A toy quadcopter shows its state by a lamp that shines up through the windscreen of its car-like cabin. This part closes that window and spreads the light.

Datum: x from the centre plane, y toward the tail, z up, in mm.

- The window runs from y -27 to -20. It is 32.2 wide in front and 28.6 behind, with rounded corners and upright edges.
- The cabin's outer face there is a plane through y -26.8, z 54.7, rising 26° toward the tail. The wall is 1.2 thick.
- The pane goes in from inside the shell and ends flush outside.
- It must not come out through the window.
- The lamp is on a board whose top lies at z 40.5.
- Needed: 100,000 a year.

Light must pass and the part must survive handling, so it is moulded in PC. The PC is a milky white, which spreads the light; a clear pane would show the lamp as a bare point. It is drawn upright, like the window's edges, and parted on the slope of its flange.

The pane fills the opening with 0.1 mm left all round for cement, and its face lies in the cabin's plane. Behind the wall a flange reaches 0.6 mm past the opening. It sets the depth and stops the pane from leaving outward. Another 0.1 mm between flange and wall holds cement, which alone resists a push from outside.

The back is hollowed, leaving a 1.3 mm pane inside a 1.2 mm thick rim. Without the hollow, the middle would be 2.5 mm thick and would sink as it cools, just where the light shows it.

The model, in CadQuery:

```python
"""Windscreen."""

import math
import cadquery as cq

WALL = 1.2
GLUE = 0.1
SCREEN_Y, SCREEN_Z, SCREEN_SLOPE, SCREEN_T = -26.8, 54.7, 26, 1.3  # a point of the windscreen's plane, its slope and thickness
SCREEN = [(0, -27, 200), (16.1, -26.4, 1.2), (14.3, -20.2, 2), (0, -20, 300)]


def slope(degrees):
    return math.tan(math.radians(degrees))


def whole(half):
    """A symmetric outline from its right half, with its rounded crowns on the axis."""
    return half + [(-x, y, r) for x, y, r in half[::-1] if x]


def ring(points, z=0, inset=0):
    """The closed outline of convex, counterclockwise (x, y, corner radius), drawn in by inset, at height z."""
    spots = [cq.Vector(x, y) for x, y, _ in points]
    corners = []
    for k, p in enumerate(spots):
        a, b = (p - spots[k - 1]).normalized(), (spots[(k + 1) % len(spots)] - p).normalized()
        turn, bisector = a.getAngle(b), cq.Vector(0, 0, 1).cross(a + b).normalized()
        p = p + bisector * (inset / math.cos(turn / 2))
        r = max(points[k][2] - inset, 0.15)
        run = r * math.tan(turn / 2)
        corners.append((p - a * run, p + bisector * (r / math.cos(turn / 2) - r), p + b * run))
    last = corners[-1][2]
    outline = cq.Workplane("XY", origin=(0, 0, z)).moveTo(last.x, last.y)
    for start, middle, end in corners:
        outline = outline.lineTo(start.x, start.y).threePointArc(middle, end)
    return outline.close()


def screen_plane(depth=0):
    plane = cq.Plane((0, SCREEN_Y, SCREEN_Z), xDir=(1, 0, 0), normal=(0, -slope(SCREEN_SLOPE), 1))
    return cq.Workplane(plane).workplane(offset=-depth)


def screen_window(inset=0):
    return ring(whole(SCREEN), 50.5, inset).extrude(62 - 50.5)


def layer(top, bottom):
    """A slab parallel to the windscreen, between two depths below its plane."""
    return screen_plane(bottom).box(60, 40, bottom - top, centered=(True, True, False))


def make_windscreen():
    """Diffuser over the status lamp, cemented into the cabin's window from inside."""
    pane = screen_window(GLUE).intersect(layer(0, WALL + 0.5))
    flange = screen_window(-0.6).intersect(layer(WALL + GLUE, WALL + SCREEN_T))
    recess = screen_window(SCREEN_T).intersect(layer(SCREEN_T, 4))
    return pane.union(flange).cut(recess)


result = make_windscreen()
```
